This cover closes one side of a robot hand's body, against knocks and fingers. Datum: centre of the wrist face, z to the fingertips, x to the finger pair; this side is negative y.

- Below: clamp ring 105 mm across up to z 8.8; base plate 94.8 mm across from z 9, cut flat at y −45.
- Fixing: M2.5 threads along y in posts at x ±27, z 40, faces at y −35.
- Other half cover: meets at y 0, but at y 12.5 where x is negative and z above 23.
- Near finger: 23 mm wide, joint at (51, −26, 75.5). It leans out 15° and rocks 5° about an x axis 14 mm lower.
- Cable socket: mouth at x 49, y −2, z 15.6 to 23, 16.2 mm wide, latch on top, worked by finger.
- Thumb's encoder board: reaches x −50.7, its screw −51.9, at y above 5.5, z 31 to 48.
- Thumb's bearing carrier: round, 18.6 mm across about y 11.5, z 35.5, reaches x −48.2.

It carries no grip load. Ten a year, indoors.

Ten a year won't pay for a mould, and the wall must bulge round a finger, a thumb drive and a socket. So it is printed in PA12 powder, which needs no draft, and painted white.

The wall starts at z 9.1, 100 mm across, just above the clamp ring. It is 2.3 mm thick low down and up to 3.5 mm at the rim. Beside the finger it rises into an ear, hollowed to leave 0.4 mm round the finger's cover when that leans out and rocks to its stop.

Two bosses reach in to the posts. The screws sit in 5.2 mm wells on seats 1.5 mm thick.

For the plug, this half holds its share of a 20 mm wide recess with a roof sloping at 28°, so a fingertip gets in, and of an 8 mm notch for the latch. Pockets inside clear the thumb's encoder board, its screw and its bearing carrier. The edge stands 0.1 mm back from the seam.

The outside also has a recess with a raised frame and three grooves.

CAD program (CadQuery, mm):

```python
"""Near shell."""

import math
import cadquery as cq

FINGER_X, FINGER_Y, FINGER_Z = 51, 26, 75.5
THUMB_X, THUMB_Z = -44, 66.5                      # the thumb faces the far finger
BASE_OPEN = 15
ROLL = 5
BODY_LOW = 7.5
COVER_HALF = 11.5
COVER_BACK = 14.5
COVER_ROUND = 5
TAB_LOW = 1.5
ROLL_Z = -14
MOTOR_Y = 14.5
MOTOR_Z = -31
CARRIER_R = 9.3
CARRIER_END = 4.2
ENCODER_X = 5.7
ENCODER_THICK = 1
WRIST_R = 50
POST_Y = (-35, -29.5)
BOARD_Z = 14
BOARD_THICK = 1.6
WRIST_SOCKET = (9.9, 16.2, 7.4)
SOCKET_X = 49
SOCKET_Y = -2
INLET_HALF, INLET_HIGH, INLET_SLOPE, INLET_WALL = 10, 26.2, 28, 1.4
LATCH_HALF, LATCH_OUT = 4, 3                      # the notch for that latch runs up through the wall, and out into the roof
NEAR_WELLS, SHELL_SEAT = [(x, 40) for x in (-27, 27)], 1.5
SHELL_LOW, SHELL_WALL, RECESS_WALL, RIM_ROUND, RIM_LAND = 9.1, 2.3, 3, 3, 0.6
SEAM_Y, SEAM_STEP, SEAM = 12.5, 23, 0.2
COLUMNS = [
    (-56.1, 11, 66, 3.4, 36, 50.5, 25, 14),
    (-55.2, 1, 67, 3.5, 36, 50, 28, 16),
    (-54.5, -9, 67.5, 3.5, 37.5, 50, 30, 18),
    (-51.5, -19, 70, 3.5, 38.5, 50, 31, 18),
    (-45.8, -28, 71, 3.5, 40, 50, 33, 18),
    (-38.5, -36, 69, 3.5, 44, 50, 37.5, 18),
    (-30.5, -42.5, 66.5, 3.5, 51, 50, 45, 18),
    (-21, -46.5, 65.5, 3.5, 55, 50, 49, 18),
    (-10, -49.6, 65.5, 3.5, 55, 50, 49, 18),
    (3, -50.4, 65.5, 3.5, 55, 50, 49, 18),
    (15, -48.4, 66, 3.5, 55, 50, 49, 18),
    (27, -44.8, 69, 3.5, 56, 50, 49, 18),
    (38, -43.3, 75.5, 3.5, 57, 50, 49, 18),
    (47, -43, 79.5, 3.5, 58, 50.5, 48.5, 17),
    (56, -43, 80, 3.3, 60, 54, 47, 16),
    (63, -40.5, 75, 2.8, 62, 60.5, 45, 15),
    (66.3, -33, 70.5, 2.4, 58, 66.5, 42, 14),
    (66.5, -21, 70, 2.3, 54, 66.5, 40, 14),
    (66.5, -8, 70, 2.3, 54, 65, 39, 14),
    (66.5, 8, 70, 2.3, 54, 65, 39, 14),
    (66.5, 24, 70, 2.3, 54, 69, 39, 13),
    (66.5, 39, 69, 2.3, 54, 76, 39, 12),
    (63.3, 51.2, 68, 2.3, 54, 81.4, 38, 11),
    (53, 54.4, 69, 2.3, 54, 76, 35, 11),
    (37, 54.4, 70.5, 2.3, 54, 65.8, 33, 12),
    (20, 54.4, 69.3, 2.3, 54, 58, 33, 15),
    (0, 54.4, 68, 2.3, 54, 54.4, 35, 18),
    (-20, 54.4, 66.8, 2.3, 54, 58, 37, 15),
    (-36, 54.3, 66.5, 2.3, 54, 65.1, 39, 12),
    (-47, 49.5, 66, 2.3, 56, 66, 44, 12),
    (-54.5, 40, 64.5, 2.3, 58, 65, 47, 12),
    (-58.3, 30.5, 63, 2.3, 57, 63, 43, 12),
    (-58.3, 21, 63, 2.3, 52, 58.5, 35, 13),
]
SCOOP = [(-41.3, 43.5), (-41.3, 37), (-43, 27), (-45.5, 19), (-50.6, 8)]  # y and z of the side recess, from its crease down
BROW = (-52, 64)
FRAME_SIZE, FRAME_Z, FRAME_Y, FRAME_LEAN = (44, 15), 35.9, -42.6, 8  # the frame stands out below, and sinks into the wall under the brow
WINDOW_SIZE, WINDOW_Z, WINDOW_Y, DIMPLE_X, DIMPLE_Z = (39, 11), 36.9, -40.8, 15, 39.3
CHEEK_END, BROW_R, BROW_SHIFT = [(-21, 70), (-21, 56, 12), (-23, 46)], 50.5, 1.5  # the cheek ends in a step, from which the brow runs out
FLUTES = [(26, -43.5, 25.2), (28, -45.2, 19.6), (22, -47.3, 14.4)]      # length, y and z of the grooves between the ribs
FLUTE_R, FLUTE_DEEP = 3, 0.8
COVER_PLAY = 0.4                                  # inside the near ear, round the cover of the open finger on its roll stop
Z = cq.Vector(0, 0, 1)
SIDES = (1, -1)


def block(xs, ys, zs):
    size = [abs(b - a) for a, b in (xs, ys, zs)]
    return cq.Workplane().box(*size, centered=False).translate((min(xs), min(ys), min(zs)))


def bezier(points, t):
    while len(points) > 1:
        points = [a * (1 - t) + b * t for a, b in zip(points, points[1:])]
    return points[0]


def wall_point(k, inset):
    """Column k's place in plan, moved inward square to the wall."""
    before, here, after = (cq.Vector(*COLUMNS[(k + i) % len(COLUMNS)][:2]) for i in (-1, 0, 1))
    along = ((here - before).normalized() + (after - here).normalized()).normalized()
    return here + Z.cross(along) * inset


def ring_through(points):
    """A closed curve with one point on each column."""
    first = math.atan2(COLUMNS[0][1], COLUMNS[0][0])
    angles = [(math.atan2(c[1], c[0]) - first) % math.tau for c in COLUMNS]
    return cq.Wire.assembleEdges([cq.Edge.makeSpline(points, periodic=True, parameters=[*angles, math.tau])])


def recess_y(z):
    """How far out the side recess leaves the wall at height z."""
    line = [*SCOOP[::-1], BROW]
    return next((y0 + (y1 - y0) * (z - z0) / (z1 - z0) for (y0, z0), (y1, z1) in zip(line, line[1:]) if z0 <= z <= z1), BROW[0])


def wall_runs(k, inside):
    """Column k's wall from the foot to the knee, as runs of points: on the outside, or on the inside."""
    _, _, _, wall, knee_z, belly_r, belly_z, foot_z = COLUMNS[k]
    top, out, inset = wall_point(k, wall * inside), wall_point(k, 0).normalized(), SHELL_WALL * inside
    bulge = min(max(belly_r - WRIST_R, 0) / 10, 1)
    foot = out * (WRIST_R - inset) + Z * (foot_z + inset)
    belly = top.normalized() * min(belly_r - inset * (1 + 0.2 * bulge), top.Length + 1) + Z * (belly_z + inset / 2)
    knee = top + Z * (knee_z + inset / 2)
    rise, step = Z * (belly.z - foot.z), knee - belly
    runs = [[out * (WRIST_R - inset) + Z * SHELL_LOW, foot],
            [bezier([foot, foot + rise * 0.15 + (belly - foot - rise) * 0.1, belly - rise * 0.45, belly], i / 3) for i in range(4)],
            [bezier([belly, belly + step * 0.55 - Z * (step.z * 0.3), knee - Z * (step.z * 0.4), knee], i / 3) for i in range(4)]]
    if inside:
        runs = [[cq.Vector(p.x, max(p.y, recess_y(p.z) + RECESS_WALL), p.z) for p in run] for run in runs]
    return runs


def column(k):
    """Column k all round the wall: up the outside, over the rim and down the inside."""
    rim, wall = COLUMNS[k][2:4]
    outside, inside = wall_runs(k, False), [run[::-1] for run in wall_runs(k, True)[::-1]]
    edge = [wall_point(k, (wall - RIM_LAND) * (1 - math.cos(turn))) + Z * (rim - RIM_ROUND * (1 - math.sin(turn)))
            for turn in map(math.radians, (0, 30, 60, 90))]
    lip = wall_point(k, wall) + Z * rim
    return [*outside, [outside[-1][-1], edge[0]], edge, [edge[-1], lip], [lip, inside[0][0]], *inside]


def shell():
    """Both halves of the shell, before the seam parts them."""
    bands = [[ring_through(list(ring)) for ring in zip(*runs)] for runs in zip(*map(column, range(len(COLUMNS))))]
    skin = [face for rings in bands for face in cq.Solid.makeLoft(rings, len(rings) == 2).Faces()
            if face.geomType() != "PLANE"]
    foot = cq.Face.makeFromWires(bands[0][0], [bands[-1][-1]])
    return cq.Workplane(obj=cq.Solid.makeSolid(cq.Shell.makeShell([foot, *skin])))


def near_side(grow):
    """All on the near side of the seam, which steps aside under the thumb."""
    return block((-80, 80), (-70, grow), (0, 100)).union(
        block((-80, 0), (-70, SEAM_Y + grow), (SEAM_STEP - grow, 100)))


def screw_wells(wells, reach):
    """Bosses inside the wall, and the wells of the screws that hold a half shell."""
    y = POST_Y[0]
    bosses = (
        cq.Workplane("XZ", origin=(0, y, 0)).pushPoints(wells).circle(4.2).extrude(reach)
        .intersect(cq.Workplane().circle(WRIST_R - 1).extrude(100))
    )
    holes = cq.Workplane("XZ", origin=(0, y + 1, 0)).pushPoints(wells).circle(1.45).extrude(1 + SHELL_SEAT)
    heads = cq.Workplane("XZ", origin=(0, y - SHELL_SEAT, 0)).pushPoints(wells).circle(2.6).extrude(20 - SHELL_SEAT)
    return bosses, holes.union(heads)


def thumb_room():
    # pockets in the wall for the thumb's encoder board and its bearing carrier
    face = THUMB_X - ENCODER_X - ENCODER_THICK
    carrier = (
        cq.Workplane("YZ", origin=(THUMB_X, FINGER_Y - MOTOR_Y, THUMB_Z + MOTOR_Z))
        .circle(CARRIER_R + 0.5).extrude(-(CARRIER_END + 0.6))
    )
    return (
        block((face - 0.4, face + 4), (2.5, 20), (30.3, 44))
        .union(block((face - 1.5, face + 4), (4.5, 14), (43, 48.5)))
        .union(carrier)
    )


def inlet(whole):
    """The walls of the recess round the wrist socket, and its room: for the plug, for a finger on its latch, and a notch in which the latch rides over the catch."""
    top, (_, wide, high), rise = BOARD_Z + BOARD_THICK, WRIST_SOCKET, math.tan(math.radians(INLET_SLOPE))

    def wedge(back, low, grow):
        return (
            cq.Workplane("XZ", origin=(0, SOCKET_Y, 0))
            .polyline([(back, low), (back + 25, low), (back + 25, INLET_HIGH + grow + 25 * rise), (back, INLET_HIGH + grow)])
            .close()
            .extrude(INLET_HALF + grow, both=True)
        )

    walls = wedge(SOCKET_X - INLET_WALL - 1, top + 3, INLET_WALL).cut(whole).solids("<X")
    room = (
        wedge(SOCKET_X, BOARD_Z - 0.5, 0)
        .union(block((40, SOCKET_X), (SOCKET_Y - INLET_HALF, SOCKET_Y + INLET_HALF), (BOARD_Z - 0.5, top + 0.5)))
        .union(block((40, SOCKET_X), (SOCKET_Y - wide / 2 - 0.4, SOCKET_Y + wide / 2 + 0.4), (top, top + high + 0.4)))
        .union(block((40, SOCKET_X + LATCH_OUT), (SOCKET_Y - LATCH_HALF, SOCKET_Y + LATCH_HALF), (top, INLET_HIGH + 5)))
    )
    return walls.translate((1, 0, 0)), room


def cover_room():
    """The room of the near finger's lowest cover, with the finger open and rolled out to its stop."""
    return (
        cq.Workplane("XY", origin=(0, 0, TAB_LOW - COVER_PLAY))
        .rect(2 * (COVER_BACK + COVER_PLAY), 2 * (COVER_HALF + COVER_PLAY))
        .extrude(BODY_LOW)
        .edges("|Z").fillet(COVER_ROUND + COVER_PLAY)
        .rotate((0, 0, 0), (0, 1, 0), BASE_OPEN)
        .rotate((0, 0, ROLL_Z), (1, 0, ROLL_Z), ROLL)
        .translate((FINGER_X, -FINGER_Y, FINGER_Z))
    )


whole = shell()
(bosses, wells), (walls, socket) = screw_wells(NEAR_WELLS, 5), inlet(whole)
recess = (
    cq.Workplane("YZ", origin=(-36, 0, 0))
    .moveTo(*SCOOP[0])
    .threePointArc(SCOOP[2], SCOOP[4])
    .lineTo(-60, SCOOP[-1][1])
    .lineTo(-60, BROW[1])
    .lineTo(*BROW)
    .close()
    .extrude(72)
)
frame = (
    cq.Workplane("XZ")
    .rect(*FRAME_SIZE)
    .extrude(-3)
    .edges("|Y").fillet(6.5)
    .faces("<Y").edges().fillet(0.9)
    .rotate((0, 0, 0), (1, 0, 0), -FRAME_LEAN)
    .translate((0, FRAME_Y, FRAME_Z))
)
window = (
    cq.Workplane("XZ", origin=(0, WINDOW_Y, WINDOW_Z))
    .rect(*WINDOW_SIZE)
    .extrude(4)
    .edges("|Y").fillet(4.5)
    .faces(">Y").edges().fillet(1.2)
)
bend_x, bend_z, bend_r = CHEEK_END[1]
step = (
    cq.Workplane("XZ")
    .polyline([*(c[:2] for c in CHEEK_END), (12, CHEEK_END[-1][1]), (12, CHEEK_END[0][1])])
    .close()
    .extrude(60)
    .edges(cq.selectors.NearestToPointSelector((bend_x, -30, bend_z))).fillet(bend_r)
    .cut(cq.Workplane("XY", origin=(BROW_SHIFT, 0, 0)).circle(BROW_R).extrude(100))
)
dimples = cq.Workplane().pushPoints([(side * DIMPLE_X, WINDOW_Y - 1.1, DIMPLE_Z) for side in SIDES]).sphere(2)
hollow = recess.cut(frame).union(window).union(step).union(dimples)
for length, y, z in FLUTES:
    flute = (
        cq.Workplane("YZ", origin=(-length / 2, y - FLUTE_R + FLUTE_DEEP, z))
        .circle(FLUTE_R)
        .extrude(length)
        .edges("%CIRCLE").fillet(FLUTE_R - 0.6)
    )
    hollow = hollow.union(flute)

result = (
    whole.union(bosses)
    .union(walls)
    .cut(hollow.union(wells).union(thumb_room()).union(socket))
    .cut(cover_room())
    .intersect(near_side(-SEAM / 2))
)
```
